This right-angled link joins a robot's base joint to its shoulder joint, 200 a year, in coolant mist, and all distances here run from the point where the two axes cross. On one axis it bolts to a rotating output face at 79 mm, 90 mm across, with a 44 mm pilot standing 10.7 mm proud, twelve M4 threads on a 77 mm circle and a 3 mm dowel on the same circle; on the other it carries a drive whose 110 mm flange seats at 125 mm with twelve M4 screws on a 102 mm circle, and whose 92 mm body reaches back to 40 mm. The neighbouring links are 120 mm round and meet it at 91 and 161 mm with a 1 mm gap, both through a lip seal: the first link carries its own, whose lip runs on this part's end face, and the second's sits here in a 115 mm bore; each joint gives up to 204 N m, both at once, and a fitter must reach the plugs behind the drive.

Access decides this shape. A closed pipe bend would be stiff, but the plugs lie inside it, so I leave the outer side open for a screwed cover, with three M3 threads in the wall of each leg.

What remains is a little under half of a 120 mm pipe, and an open section is weak in torsion. Its arc is about 150 mm long, so 204 N m gives 3T/(bt²) = about 40 MPa with a 10 mm wall. A 4.5 mm wall would see nearly 190 MPa, beyond the metal's yield. I take 10 mm, and add gussets of 6 × 12 mm from the web to the wall, behind the opening's tight corners.

At 200 a year I have it sand-cast in A356 round a core, then bore both legs. The drive sits on a 14 mm ledge, deep enough for its threads. The web at the other joint leaves 8 mm under the screw heads. Paint protects the outside; seats and faces stay bare.

CAD program (CadQuery, mm):

```python
"""Shoulder housing."""

import cadquery as cq

SEAM = 1  # gap between two links
TICK_D, TICK_LENGTH = 1.5, 4  # zero marks at the quarter turns
LEAD_IN = 0.5
PITCH = {3: 0.5, 4: 0.7}
CLEAR = 4.5
CAP_HEAD = 7  # ISO 4762

# the large drive, which the housing carries and is also bolted to
M, BOLTS, PCD = 4, 12, 102
HAT, RACE_WIDTH, SPLINE = 3.5, 19, 10.5
OUT_PCD, OUT_BOLTS, OUT_PLATE = 77, 12, 6
PILOT, WEB, RECESS, INSET = 44, 8, 111, 12
CASE_OD, CASE_FLANGE = 92, 8
OUT_OD = 85 + 5
LONG_BOLT = 40
FACE = HAT + 1 + RACE_WIDTH + SPLINE + OUT_PLATE  # where the next link is bolted on
SEAT = FACE + CASE_FLANGE  # from that face down to the seat in the carrying link

DOWEL = 3
GASKET = 0.8
LEDGE = 14
CORE_EDGE = 3
FLUTE_IN = 3.6
COVER_TAP = 8
SEAL_REBATE = 2
SHOULDER_WALL = 10  # in the bend, where the cover leaves half a pipe to carry the arm
GUSSET, GUSSET_LENGTH = 6, 12  # from the shoulder's web to its wall, behind the two tight corners of the rim
R, SEAL, BEND, SHORT, LONG = 60, 115, 72, 91, 161

short_end, long_end = SHORT - SEAM / 2, LONG - SEAM / 2
web_x = SHORT - INSET  # the web's face on the output of one drive
seat_z = LONG + INSET - SEAT  # the seat of the other drive
short_rim, long_rim, out = 68 + GASKET, 79 + GASKET, R - FLUTE_IN
inner, back = R - SHOULDER_WALL, WEB + 1


def pipe_bend(radius):
    """A round bar along the module's centre line."""
    path = (
        cq.Workplane("XZ")
        .moveTo(short_end, 0)
        .lineTo(BEND, 0)
        .tangentArcPoint((0, BEND), relative=False)
        .lineTo(0, long_end)
        .wire()
    )
    return cq.Workplane("YZ", origin=(short_end, 0, 0)).circle(radius).sweep(path)


def turned_in_seat(profile):
    """The solid of a closed (radius, z) profile, with z from the drive's seat."""
    return (
        cq.Workplane("XZ", origin=(0, 0, seat_z))
        .polyline(profile).close()
        .revolve(360, (0, 0), (0, 1))
    )


def turned_in_web(profile):
    """The solid of a closed (x, radius) profile, with x from the web's face."""
    return (
        cq.Workplane("XZ", origin=(web_x, 0, 0))
        .polyline(profile).close()
        .revolve(360, (0, 0), (1, 0))
    )


def tapped(places, m, depth):
    """Blind threads down from the points of a workplane, with their core holes three pitches deeper."""
    core, floor = (m - PITCH[m]) / 2, depth + 3 * PITCH[m]
    tool = (
        cq.Workplane("XZ")
        .polyline([(0, 0), (m / 2, 0), (m / 2, -depth), (core, -depth), (core, -floor), (0, -floor - 0.6 * core)])
        .close()
        .revolve(360, (0, 0), (0, 1))
        .val()
    )
    return places.eachpoint(lambda loc: tool.moved(loc), True)


# The outer side of the bend, which the cover takes
cover_zone = (
    cq.Workplane("XZ")
    .polyline([
        (short_rim, -90), (short_rim, 8 + GASKET), (10 + GASKET, 8 + GASKET),
        (10 + GASKET, long_rim), (-90, long_rim), (-90, -90),
    ])
    .close()
    .extrude(2 * R, both=True)
    .edges(cq.selectors.NearestToPointSelector((short_rim, 0, 8 + GASKET))).fillet(6 + GASKET)
    .edges(cq.selectors.NearestToPointSelector((10 + GASKET, 0, 8 + GASKET))).fillet(20 - GASKET)
    .edges(cq.selectors.NearestToPointSelector((10 + GASKET, 0, long_rim))).fillet(28 + GASKET)
)

# the room narrows between the gussets
gusset_room = (
    cq.Workplane("XY")
    .polyline([
        (web_x - back, -(inner - GUSSET)),
        (web_x - back, inner - GUSSET),
        (web_x - back - 2 * GUSSET_LENGTH, inner + GUSSET),
        (-R - INSET, inner + GUSSET),
        (-R - INSET, -(inner + GUSSET)),
        (web_x - back - 2 * GUSSET_LENGTH, -(inner + GUSSET)),
    ])
    .close()
    .extrude(LONG, both=True)
    .edges("|Z and >X").fillet(CORE_EDGE)
)

# The shelf that a drive is bolted to, blended into the wall behind it
end = long_end - seat_z
shelf = CASE_OD / 2 + 2
ledge = turned_in_seat([
    (0, -LEDGE), (shelf, -LEDGE), (R - 2, -LEDGE - (R - 2 - shelf)), (R - 2, end + 1), (0, end + 1),
])

web = turned_in_web([
    (INSET, 0), (INSET, R - 2), (-(back + SHOULDER_WALL - 2 + CORE_EDGE), R - 2), (-back, inner - CORE_EDGE), (-back, 0),
])

# The room for a drive in its carrying link
seat_room = turned_in_seat([
    (0, -LEDGE - 1),
    (CASE_OD / 2, -LEDGE - 1),
    (CASE_OD / 2, -LEAD_IN),
    (CASE_OD / 2 + LEAD_IN, 0),
    (RECESS / 2, 0),
    (RECESS / 2, end - SEAL_REBATE),
    (SEAL / 2, end - SEAL_REBATE),
    (SEAL / 2, end),
    (0, end),
])

# What is cut from the web that bears on a drive's output face
web_room = turned_in_web([
    (INSET + 5, 0),
    (INSET + 5, OUT_OD / 2 + 2),
    (0, OUT_OD / 2 + 2),
    (0, PILOT / 2 + LEAD_IN),
    (-LEAD_IN, PILOT / 2),
    (-WEB - 3, PILOT / 2),
    (-WEB - 3, 0),
])

# All that is hollow in a housing: the bend between web and ledge, and the mouths of both legs
module_room = (
    pipe_bend(inner)
    .intersect(gusset_room)
    .cut(ledge)
    .cut(web)
    .union(seat_room)
    .union(web_room)
)

housing = pipe_bend(R).cut(cover_zone).cut(module_room)

# Threads in the drive's seat
seat_depth = LONG_BOLT - CASE_FLANGE - HAT - RACE_WIDTH + 2 * PITCH[M]
seat_bolts = cq.Workplane("XY", origin=(0, 0, seat_z)).polarArray(PCD / 2, 180 / BOLTS, 360, BOLTS)
housing = housing.cut(tapped(seat_bolts, M, seat_depth))

# Bolt holes, their faces and the dowel hole in the web
web_bolts = (
    cq.Workplane("YZ", origin=(web_x, 0, 0))
    .polarArray(OUT_PCD / 2, 180 / OUT_BOLTS, 360, OUT_BOLTS)
    .circle(CLEAR / 2)
    .extrude(-WEB)
)
bolt_faces = (
    cq.Workplane("YZ", origin=(web_x - WEB, 0, 0))
    .polarArray(OUT_PCD / 2, 180 / OUT_BOLTS, 360, OUT_BOLTS)
    .circle((CAP_HEAD + 1) / 2)
    .extrude(-2)
)
dowel = (
    cq.Workplane("YZ", origin=(web_x, 0, 0))
    .center(-OUT_PCD / 2, 0)
    .circle((DOWEL + 0.03) / 2)
    .extrude(-WEB - 2)
)
housing = housing.cut(web_bolts).cut(bolt_faces).cut(dowel)

# Threads of the cover's screws, in both legs
short_screws = cq.Workplane(cq.Plane((short_rim, 0, 0), (0, 0, -1), (-1, 0, 0))).polarArray(out, -45, 90, 3)
long_screws = cq.Workplane(cq.Plane((0, 0, long_rim), (-1, 0, 0), (0, 0, -1))).polarArray(out, -45, 90, 3)
housing = housing.cut(tapped(short_screws, 3, COVER_TAP)).cut(tapped(long_screws, 3, COVER_TAP))

# Zero marks on the skin
long_ticks = (
    cq.Workplane("XY", origin=(0, 0, long_end))
    .polarArray(R, 0, 360, 4)
    .circle(TICK_D / 2)
    .extrude(-TICK_LENGTH)
)
short_ticks = (
    cq.Workplane("YZ", origin=(short_end, 0, 0))
    .polarArray(R, 0, 360, 4)
    .circle(TICK_D / 2)
    .extrude(-TICK_LENGTH)
)
housing = housing.cut(long_ticks).cut(short_ticks)

result = housing
```
